This shell hangs a powered leg orthosis from the wearer's right hip. Heights count from the hip hinge; radii count from the upright axis of the pelvis's curve.

- Follows a pelvis of 103 mm radius, with 5 mm of foam between.
- Takes an upright steel bar, 25 mm wide, whose flat inner face stands 115 mm from the axis. The bar's centre is 5 mm behind the axis, and its M5 screws sit at heights of 72 and 138 mm.
- Takes two belt anchors at height 140 mm, 45 deg to the front and rear of the outer side. Each has a 12.5 mm socket whose floor is at radius 115 mm, and one M4 screw.
- Carries the orthosis's whole weight, 80 N, when the foot is lifted.
- Lets the thigh rise 100 deg and the wearer sit.
- Worn indoors over thin clothing; 3 a year.

The shape is a curved shield with thick spots only where something is screwed on. At three a year a mould can't be paid for, so I sinter it from PA12 powder, which forms wall, seat and bosses in one piece.

The wall is 3.5 mm thick on an inside radius of 108 mm, which leaves the foam its 5 mm. A flat pad, 25 x 100 mm, rises to 115 mm to meet the bar. There the shell is 7 mm thick, enough for the full length of an M5 x 7 heat-set insert.

Two 12 mm bosses enter the anchors' sockets. They take the belts' sideways pull, so the M4 screws only hold the anchors on.

The rim covers about 155 deg. Its lower edge climbs to 80 mm above the hinge at 38 deg forward, clear of the rising thigh, and is cut away behind for sitting. The top edge should flare outward so that it doesn't dig in, but the rim cuts most of that flare away: about 1.5 mm is left in front and under 0.2 mm at the rear. The lowest edge turns in by 2.5 mm. A square rim would press a sharp edge into the wearer there, so the whole rim is rounded to 1.5 mm on its inner and outer edges. That leaves a flat about 0.5 mm wide in the middle of the 3.5 mm wall.

The part in build123d (millimetres):

```python
"""Pelvic shell."""

import math
from build123d import *

BAR_W = 25
HIP_SLOTS = (72, 138)
SHELL_T = 3.5
RIM_R = 1.5                         # on the rim's inner and outer edges
PAD_T = 7
PELVIS_R, PELVIS_X = 108, 5
PELVIS_WALL = [(-35, -4), (0, -1), (35, 0), (162, 0), (178, 0.93), (195, 4)]     # both curves leave the straight wall smoothly, so that the rim's rounding runs on
PELVIS_RIM = [(-3, -20), (14, -11), (27, 18), (32, 50), (38, 80), (52, 107), (69, 122), (77, 145), (72, 171), (50, 182), (20, 178), (-8, 172), (-38, 168), (-65, 165), (-76, 150),
              (-78, 120), (-72, 96), (-50, 89), (-38, 71), (-31, 29), (-21, -6)]
BELT_Y = 140
BELT_ANCHOR = 45
BASE = (Align.CENTER, Align.CENTER, Align.MIN)
HANG = (Align.CENTER, Align.CENTER, Align.MAX)


def outer(points, z=0):
    """Places on a face that looks outward."""
    return [Pos(x, y, z) for x, y in points]


def drill(places, d, depth):
    with Locations(*places):
        Cylinder(d / 2, depth, align=HANG, mode=Mode.SUBTRACT)


def round_limb(r, angle, y):
    return Vector(r * math.sin(math.radians(angle)), y, r * math.cos(math.radians(angle)))


def radial(r, angle, y):
    """A place on a shell, looking outward."""
    return Rot(0, angle, 0) * Pos(0, y, r)


def shell_wall(r, flare, t):
    """The wall of a shell about y: straight where the straps lie, and curved outward or inward toward the upper rim, or toward both rims."""
    with BuildSketch() as wall:
        with BuildLine():
            for side in (r, r + t):
                points = [(side + out, y) for y, out in flare]
                if len(points) > 4:
                    ThreePointArc(points[:3])
                Line(points[-4:-2])
                ThreePointArc(points[-3:])
            for y, out in (flare[0], flare[-1]):
                Line((r + out, y), (r + t + out, y))
        make_face()
    return wall.sketch


def trimmed(sleeve, edges, r):
    """What lies of a sleeve about y inside a rim, drawn as (degrees, height) and cut square to the wall."""
    faces = []
    for edge in edges:
        count = 9 if edge.geom_type == GeomType.CIRCLE else 25 if edge.geom_type == GeomType.LINE else 121
        points = [edge.position_at(k / (count - 1)) for k in range(count)]
        rails = [Edge.make_spline([round_limb(side, p.X, p.Y) for p in points], parameters=list(range(count))) for side in (r - 12, r + 18)]
        faces.append(Face.make_surface_from_curves(*rails))
    parts = sleeve.split(Shell(faces), keep=Keep.ALL)
    return min(parts, key=lambda part: part.bounding_box().size.Y)


def smooth_rim(points):
    rim = Edge.make_spline([Vector(*p) for p in points], periodic=True)
    return [rim.trim(0, 0.5), rim.trim(0.5, 1)]


top = PELVIS_R + PAD_T
with BuildPart() as sleeve:
    revolve(shell_wall(PELVIS_R, PELVIS_WALL, SHELL_T).rotate(Axis.Y, 90), Axis.Y)
with BuildPart() as shell:
    add(trimmed(sleeve.part.solid(), smooth_rim(PELVIS_RIM), PELVIS_R))
    # The rim's long edges; the circles lie within the wall, and the short edges cross its thickness
    fillet([edge for edge in shell.edges() if edge.geom_type != GeomType.CIRCLE and edge.length > 2 * SHELL_T], RIM_R)
    with BuildSketch(Plane.XY.offset(top)):                     # seat for the hip bar
        with Locations((-PELVIS_X, 111)):
            RectangleRounded(BAR_W, 100, 4)
    extrude(amount=-(PAD_T - 2))
    with Locations(*[radial(PELVIS_R + 1, a, BELT_Y) for a in (-BELT_ANCHOR, BELT_ANCHOR)]):
        Cylinder(6, PAD_T - 1, align=BASE)                      # bosses that locate the belt anchors
    drill(outer([(-PELVIS_X, y) for y in HIP_SLOTS], top), 6, 10)
    drill([radial(top, a, BELT_Y) for a in (-BELT_ANCHOR, BELT_ANCHOR)], 5, 10)

result = shell.part
```
